Two parallel kit beams form the upper link of a rover's sprung leg. Design the piece that ties them together, so that they swing as one and the wheel keeps its direction.

Datum: the inner pivot, x along the link. The beams' inner faces are at y = ±24.1. They have 4.9 mm holes every 8 mm from x = 0, counterbored 6.2 x 0.8 mm, and the kit's snap-in pins are in stock. The wheel pushes fore and aft with up to 12.5 N, 139 mm out from the pivot, shared with a second link below.

Room: 5 mm above the link's axis. Below it, at the top of the travel, a motor housing 26 mm wide comes up in the middle, to 5.5 mm under the axis at x = 60 and 3.6 mm at x = 68.

Dry use. Six legs on one rover a year: six pieces.

The push makes 12.5 × 139 / 2 = 870 N mm on this link, or 16 N of push and pull in beams 56 mm apart. The brace has to stop the pair from racking.

It has two cheeks, 7.8 mm thick, which lie 0.2 mm inside the beams. Two square rungs join them, and a diagonal cross between the rungs stiffens the frame in plan. Each cheek takes kit friction pins at x = 24 and 64.

The outer rung sits at x = 56, not at the end. There its lower edge, 3.9 mm under the axis, clears the motor housing; at x = 64 it would touch. Both rungs also leave the pins' counterbores free, so that the lips can snap out.

Sintered nylon suits six open frames without tooling. The pin holes are reamed to 4.9 mm, because a rough hole would spoil the pins' grip.

The model, in FreeCAD:

```python
"""Upper brace."""

import FreeCAD as App
import Part
from FreeCAD import Vector

PITCH = 8
BEAM_T = 7.8
PRINTED_W = 7.8  # a printed lug needs more wall round its hole than a moulded beam
KIT_HOLE = 4.9
KIT_CBORE = 6.2
PRINTED_CBORE_DEEP = 1  # leaves a printed lug a margin for the pin's lip
LINK_Y = 3.5 * PITCH  # middle of each link beam from the middle of the leg
CHEEK_Y = LINK_Y - PITCH
BRACE_FROM, BRACE_TO = 2 * PITCH, 8 * PITCH
BRACE_PINS = (3 * PITCH, BRACE_TO)
SIDES = (1, -1)


def beam(y, x0, x1, w=PRINTED_W):
    """A bar one layer thick, with round ends, from x0 to x1, centred on the upright plane at y."""
    r = w / 2
    y0 = y - BEAM_T / 2
    a, b = Vector(x0, y0, -r), Vector(x1, y0, -r)
    c, d = Vector(x1, y0, r), Vector(x0, y0, r)
    outline = Part.Wire([
        Part.LineSegment(a, b).toShape(),
        Part.Arc(b, Vector(x1 + r, y0, 0), c).toShape(),
        Part.LineSegment(c, d).toShape(),
        Part.Arc(d, Vector(x0 - r, y0, 0), a).toShape(),
    ])
    return Part.Face(outline).extrude(Vector(0, BEAM_T, 0))


def pad(x, w, h, amount, r):
    """A bar along y with corner radius r, centred on y = 0."""
    bar = Part.makeBox(w, amount, h, Vector(x - w / 2, -amount / 2, -h / 2))
    return bar.makeFillet(r, [e for e in bar.Edges if e.BoundBox.YLength > amount / 2])


def kit_hole(x, y, deep=PRINTED_CBORE_DEEP):
    """A kit hole along y, with a counterbore at each end, centred at x and y."""
    along = Vector(0, 1, 0)
    low = y - BEAM_T / 2
    hole = Part.makeCylinder(KIT_HOLE / 2, BEAM_T, Vector(x, low, 0), along)
    cbores = [
        Part.makeCylinder(KIT_CBORE / 2, deep, Vector(x, y0, 0), along)
        for y0 in (low, low + BEAM_T - deep)
    ]
    return hole.multiFuse(cbores)


rungs = (BRACE_FROM, BRACE_TO - PITCH)

cheeks = [beam(s * CHEEK_Y, BRACE_FROM, BRACE_TO) for s in SIDES]
bars = [pad(x, PRINTED_W, PRINTED_W, 2 * CHEEK_Y, 1) for x in rungs]

cross = []
length = rungs[1] - rungs[0] + 2
for s in SIDES:
    arm = Part.makeBox(length, 3, 4, Vector(-length / 2, -1.5, -2))
    arm.rotate(Vector(0, 0, 0), Vector(0, 0, 1), s * 32)
    arm.translate(Vector(sum(rungs) / 2, 0, 0))
    cross.append(arm)

part = cheeks[0].multiFuse(cheeks[1:] + bars + cross).removeSplitter()
for s in SIDES:
    for x in BRACE_PINS:
        part = part.cut(kit_hole(x, s * CHEEK_Y))

result = part.removeSplitter()
Part.show(result)
```
